- Output gear of a hand gearbox: turns a valve stem 90° for eight turns of a worm. Datum: its axis at the gearbox foot, z up.
- Worm: single start, left-handed, module 2, 24 mm pitch diameter; axis 44 mm away at z = 28.
- Bearings: 32 mm bores, z = 0 to 16 and 40.4 to 52.9, each with a 28.5 × 2 O-ring.
- Stem: 14 mm square with its corners turned to 18 mm, reaching z = 19.
- Stops: two M8 screws at z = 28, 25 mm to either side of the axis, tips 17.5 mm from it on the side away from the worm.
- An indicator plugs into the top: 19.8 mm plug held by a 19 × 2 O-ring, and a 2.7 mm peg 12.8 mm off the axis.
- Loads: 119 Nm working, 300 Nm against a stop.
- Greased for life. 5,000 needed yearly.

Eight turns for a quarter circle means 32 teeth on a full wheel, at 32 mm pitch radius. Only a quarter is used, so I cast a sector with twelve tooth gaps, which leaves some beyond each end of the stroke.

At 300 Nm the teeth take 9.4 kN. They are stub teeth, 16 mm wide and throated to wrap the worm, so contact is along a line. GJS-600 iron casts to shape and lets teeth and stop flanks be induction hardened.

The sector's flanks lie 17.5 mm from the axis, so each meets its stop screw squarely at the end of travel.

Hub and sector are one piece. Its 31.9 mm journals run directly in the bores, and a 39 mm shoulder sets the height. The square socket is 22 mm deep, 3 mm more than the stem needs. Above it, a 20 mm bore with an O-ring groove takes the indicator's plug, and a 3 mm hole its peg.

The part in build123d (millimetres):

```python
"""Quadrant."""

from math import atan2, cos, degrees, hypot, pi, radians, sin, sqrt, tan
from build123d import *

HEAD_SQUARE = 14
MODULE, TEETH, PRESSURE_ANGLE, BACKLASH, WORM_D, GEAR_W = 2, 32, 20, 0.2, 24, 16
LEAD, GEAR_R = pi * MODULE, TEETH * MODULE / 2
ADDENDUM, TIP_ROOM = 0.8 * MODULE, 0.6  # stub teeth, for the hand's force against a stop
FAN_R, THROAT_R = GEAR_R + 1.25 * MODULE, WORM_D / 2 - ADDENDUM
WORM_TIP = WORM_D / 2 + ADDENDUM
JOURNAL_D, JOURNAL_PLAY, SHOULDER_D, CAST_HUB_R, HUB_BORE, SOCKET_L = 32, 0.1, 39, 22, 20, 22
GRIP_D = 22.9
GRIP_Z = 44
PEG_X = 12.8
PEG_D = 3
PEG_L = 3
SEAL_GROOVE_D = 28.8
SEAL_GROOVE_W = 2.8
SEAL_Z = (8, 47)
BOX_R = 47
HOUSING_H = 40
WORM_Y = GEAR_R + WORM_D / 2
WORM_Z = 28
HUB_SEAT = 16
GASKET_GAP = 0.4
COVER_Z = HOUSING_H + GASKET_GAP
STOP_Y = 17.5
HUB_TOP, SHOULDER_TOP = 53.5, COVER_Z - 0.5
UP = (Align.CENTER, Align.CENTER, Align.MIN)


def polar(r, angle):
    return r * cos(radians(angle)), r * sin(radians(angle))


GAPS = [(k + 0.5) * 360 / TEETH for k in range(-2, TEETH // 4 + 2)]


def turned(*profile):
    """A solid of revolution about z, from (radius, z) corners."""
    with BuildPart() as part:
        with BuildSketch(Plane.XZ):
            Polygon(*profile, align=None)
        revolve(axis=Axis.Z)
    return part.part


def socket(flats, corner):
    """A broached square with its corners cut off."""
    a, b = flats / 2, flats / 2 - corner
    return [(a, -b), (a, b), (b, a), (-b, a), (-a, b), (-a, -b), (-b, -a), (b, -a)]


HEAD_SOCKET = socket(HEAD_SQUARE, 1)


def sector_plan(stock=0.0):
    """The quadrant's fan as it lies when shut; each flank meets one stop screw squarely."""
    with BuildSketch() as fan:
        Circle(FAN_R + stock)
        with Locations((-STOP_Y, -STOP_Y)):
            Rectangle(2 * BOX_R, 2 * BOX_R, align=Align.MIN, mode=Mode.INTERSECT)
        Circle(CAST_HUB_R)
    return fan.sketch


def flank_point(reach, z, side):
    """Where the worm's flank touches the quadrant: z off the middle plane, reach from the worm's axis."""
    r, depth, slope, rise = hypot(reach, z), reach - WORM_D / 2, tan(radians(PRESSURE_ANGLE)), LEAD / (2 * pi)
    along = side * (LEAD / 4 + BACKLASH / 2 - (r - WORM_D / 2) * slope) - rise * atan2(z, reach)
    contact = depth / (side * slope * reach / r - rise * z / r**2)
    return Vector(GEAR_R - depth, contact).rotate(Axis.Z, degrees((along - contact) / GEAR_R))


def tooth_gap():
    """One throated gap, centred on +x at z = 0. Its flanks wrap the worm and touch it along a line."""
    with BuildPart() as gap:
        for z in [k * (GEAR_W + 1) / 8 for k in range(-4, 5)]:
            tip, root = (sqrt(r**2 - z**2) for r in (WORM_TIP, WORM_TIP + TIP_ROOM))
            reaches = [tip + (WORM_Y - FAN_R - tip) * k / 5 for k in range(6)]
            with BuildSketch(Plane.XY.offset(z)):
                with BuildLine():
                    left = Spline([flank_point(reach, z, 1) for reach in reaches])
                    right = Spline([flank_point(reach, z, -1) for reach in reaches])
                    ThreePointArc(left @ 0, polar(WORM_Y - root, -degrees(atan2(z, tip)) / TEETH), right @ 0)
                    Line(left @ 1, right @ 1)
                make_face()
        loft()
    return gap.part


def make_ring(bore, outside, length):
    # Cuts the O-ring grooves in the journals
    return turned((bore / 2, 0), (outside / 2, 0), (outside / 2, length), (bore / 2, length))


journal, shoulder, gap = (JOURNAL_D - JOURNAL_PLAY) / 2, SHOULDER_D / 2, tooth_gap()
with BuildPart() as quadrant:
    with BuildSketch(Plane.XY.offset(WORM_Z)):
        add(sector_plan())
    extrude(amount=GEAR_W / 2, both=True)
    with Locations((0, 0, WORM_Z)):
        Torus(WORM_Y, THROAT_R, rotation=(0, 0, 180), mode=Mode.SUBTRACT)
    with Locations([Pos(Z=WORM_Z) * Rot(Z=angle) for angle in GAPS]):
        add(gap, mode=Mode.SUBTRACT)
    add(turned((0, 0), (journal - 0.5, 0), (journal, 1), (journal, HUB_SEAT), (shoulder, HUB_SEAT), (shoulder, SHOULDER_TOP),
               (journal, SHOULDER_TOP), (journal, HUB_TOP - 1), (journal - 0.5, HUB_TOP), (0, HUB_TOP)))
    with Locations(*[(0, 0, z - SEAL_GROOVE_W / 2) for z in SEAL_Z]):
        add(make_ring(SEAL_GROOVE_D, JOURNAL_D, SEAL_GROOVE_W), mode=Mode.SUBTRACT)
    with Locations((0, 0, SOCKET_L)):
        Cylinder(HUB_BORE / 2, HUB_TOP, align=UP, mode=Mode.SUBTRACT)
    with BuildSketch():
        Polygon(*HEAD_SOCKET, align=None)
    extrude(amount=SOCKET_L, mode=Mode.SUBTRACT)
    with Locations((0, 0, GRIP_Z)):
        Cylinder(GRIP_D / 2, SEAL_GROOVE_W, mode=Mode.SUBTRACT)
    with Locations((PEG_X, 0, HUB_TOP)):
        Hole(PEG_D / 2, PEG_L + 1)

result = quadrant.part
```
